A ball screw, 16 mm across, ends free inside a hollow steel rod with a honed 17 mm bore. There is only 0.5 mm between them all round, and they must never rub. Your part rides on the screw's tip and prevents that.

The tip is 8 mm in diameter. From the screw's shoulder to the circlip there are 8 mm. The screw turns at up to 3,000 rpm. The rod does not turn, but slides over the part at up to 250 mm/s for 129 mm, and it is pushed on from the tip's end at assembly. The part carries no thrust. It may turn with the screw or stand still with the rod, and it gets some grease from the screw. 600 a year are needed.

I choose acetal, which slides on steel with little grease and will not score the honed bore. A plain ring does the job, turned and reamed from bar in one chucking.

The outside is 16.7 mm, so it has 0.15 mm of play in the rod all round. The 8.1 mm hole adds 0.05 mm on the tip. Together the screw can wander 0.2 mm, less than the 0.5 mm at which steel would touch steel.

The length is 7.8 mm, which leaves 0.2 mm between shoulder and circlip, so the ring is never pinched. If it stands still with the rod, it rubs on the 8 mm tip at π x 0.008 x 50 = 1.3 m/s, the slower of its two faces. A 1 mm chamfer at the free end leads the rod on.

The model, in CadQuery:

```python
"""Tip support."""

import cadquery as cq

PLAY = 0.1  # play of the hole on the screw's tip, in diameter
TIP_D = 8
TIP_SUPPORT_L = 8
ROD_BORE = 17
END_CHAMFER = 1
SUPPORT_D, SUPPORT_L = ROD_BORE - 0.3, TIP_SUPPORT_L - 0.2

result = (
    cq.Workplane("XY")
    .circle(SUPPORT_D / 2)
    .extrude(SUPPORT_L)
    .faces(">Z")
    .edges()
    .chamfer(END_CHAMFER)
    .faces(">Z")
    .workplane(origin=(0, 0, 0))
    .hole(TIP_D + PLAY)
)
```
